The fourth axis of a picking robot ends in this spindle: a universal joint drives it from above, and the gripper hangs below. Heights are from the plane of the platform's balls.

- Tool face at −32, to ISO 9409-1-50-4-M6.
- The platform's underside is at −20.
- Seal lip for a 25 mm shaft, between −18.5 and −14.
- Two bearings, bore 20, from −14 to 10. Above them come a loose ring 6.5 high and an M20×1 lock nut 9.6 high.
- The joint's hub begins at 28: bore 16, 17 deep, with a 5 × 5 × 14 key and an M6 clamp screw that crosses 9 from the axis at mid-depth. The hub must not slip off if the clamp loosens.
- Torque 16 N m, 25 at peak; pull 180 N.
- The joint bends up to 42°.
- Wash-down splashes, food below.

All the seats must run true to each other, so bearing seat, thread and shank are turned in one chucking; the bar is then turned round for the tool face. Stainless 303 cuts well, and needs no coating above food.

Diameters step down toward the top, 72, 25, 20 and 16, so seal, bearings, ring, nut and hub all go on from one end. The shoulder at −14 carries the inner rings.

The flange is 11 thick with its top at −21, 1 mm under the platform. The standard's 31.5 recess, 6 deep, leaves 5 mm behind it. The M6 and dowel holes go right through, so the zeroing pin can pass into the platform.

The shank has a key seat and, a quarter turn round, a notch for the clamp screw to lie in. The key takes the torque, and the screw in its notch stops the hub from being drawn off.

The model, in build123d:

```python
"""Spindle."""

import math
from types import SimpleNamespace
from build123d import *

LOW_JOINT_Z = 65
SLIP = 0.04
PRESS = 0.03
LEAD_IN = 0.5
BEARING = SimpleNamespace(bore=20, d=42, w=12, inner=28.7, outer=29)
BEARING_Z = -14
WRIST_SEAL = SimpleNamespace(shaft=25, d=33, w=4, seat=4.5, lip=0.4, mouth=28)  # one under the bearings, and one above them round the loose ring
FLANGE_D, FLANGE_Z, FLANGE_T, ISO_PILOT, ISO_STEP, ISO_CIRCLE, ISO_RECESS, ISO_DOWEL = 72, -32, 11, 63, 6, 50, (31.5, 6), 6
THREAD_CHAMFER = 0.75
YOKE = SimpleNamespace(d=37, reach=37, throat=20, bore=16, ear=16, gap=24, pin=10)  # after DIN 808, 37 x 74
CLAMP = SimpleNamespace(screw=6, length=20, off=1, seat=8.5, sink=11, slit=1.5, notch=7)  # off: from the bore to the screw's axis
KEY = SimpleNamespace(w=5, length=14, seat=3, hub=2.3)  # DIN 6885 A
SHANK_IN = YOKE.reach - YOKE.throat
UP = (Align.CENTER, Align.CENTER, Align.MIN)
CUT = Mode.SUBTRACT


def polar(radius, degrees):
    return radius * math.cos(math.radians(degrees)), radius * math.sin(math.radians(degrees))


def circle_of(diameter, count, start=0):
    return [polar(diameter / 2, start + 360 * k / count) for k in range(count)]


def facing(at, way):
    return Plane(origin=at, z_dir=way).location


def drum(d, z0, z1, mode=Mode.ADD):
    with Locations((0, 0, z0)):
        Cylinder(d / 2, z1 - z0, align=UP, mode=mode)


def half_section(points):
    """A turned piece's outline from (diameter, z) corners."""
    with BuildSketch(Plane.XZ) as sketch:
        with BuildLine():
            Polyline([(d / 2, z) for d, z in points], close=True)
        make_face()
    return sketch.sketch


def shank_corners(root):
    """The shank that goes into a universal joint's hub."""
    d = YOKE.bore - SLIP
    return [(d, root), (d, root + SHANK_IN - LEAD_IN), (d - 2 * LEAD_IN, root + SHANK_IN)]


KEY_PLANE = Plane((KEY.seat - YOKE.bore / 2, 0, SHANK_IN / 2), x_dir=(0, 0, 1), z_dir=(-1, 0, 0))
NOTCH_AT = (0, -YOKE.bore / 2 - CLAMP.off, SHANK_IN / 2)


def key_outline(grip=0):
    """A key; with a grip, its P9 seat."""
    with BuildSketch() as sketch:
        SlotOverall(KEY.length, KEY.w - grip)
    return sketch.sketch


def seat_and_notch(root):
    """For the key and the clamp screw, on a shank that stands on root."""
    extrude(Plane(root * KEY_PLANE.location) * key_outline(PRESS), KEY.w, mode=CUT)
    with Locations(root * facing(NOTCH_AT, (1, 0, 0))):
        drum(CLAMP.notch, -YOKE.bore / 2, YOKE.bore / 2, CUT)


SPINDLE_ROOT = LOW_JOINT_Z - YOKE.reach
SPINDLE_THREAD_END = SPINDLE_ROOT - THREAD_CHAMFER
ISO_SCREWS, ISO_PIN = circle_of(ISO_CIRCLE, 4, 45), (ISO_CIRCLE / 2, 0)


def spindle_corners():
    """From the flange's rim to the top."""
    top, land, seat = FLANGE_Z + FLANGE_T, WRIST_SEAL.shaft, BEARING.bore
    return [(FLANGE_D, top - LEAD_IN), (FLANGE_D - 2 * LEAD_IN, top), (land, top), (land, BEARING_Z - LEAD_IN), (land - 2 * LEAD_IN, BEARING_Z), (seat, BEARING_Z),
            (seat, SPINDLE_THREAD_END), (seat - 2 * THREAD_CHAMFER, SPINDLE_ROOT), *shank_corners(SPINDLE_ROOT)]


def flange_corners():
    """From the tool face to the flange's rim."""
    step = FLANGE_Z + ISO_STEP
    return [(ISO_PILOT - 2 * LEAD_IN, FLANGE_Z), (ISO_PILOT, FLANGE_Z + LEAD_IN), (ISO_PILOT, step), (FLANGE_D - 2 * LEAD_IN, step), (FLANGE_D, step + LEAD_IN)]


with BuildPart() as spindle:
    revolve(half_section([(0, FLANGE_Z), *flange_corners(), *spindle_corners(), (0, SPINDLE_ROOT + SHANK_IN)]), Axis.Z)
    drum(ISO_RECESS[0], FLANGE_Z, FLANGE_Z + ISO_RECESS[1], CUT)
    with Locations(ISO_SCREWS):
        drum(6, FLANGE_Z, FLANGE_Z + FLANGE_T, CUT)
    with Locations(ISO_PIN):
        drum(ISO_DOWEL, FLANGE_Z, FLANGE_Z + FLANGE_T, CUT)
    seat_and_notch(Pos(0, 0, SPINDLE_ROOT))

result = spindle.part
```
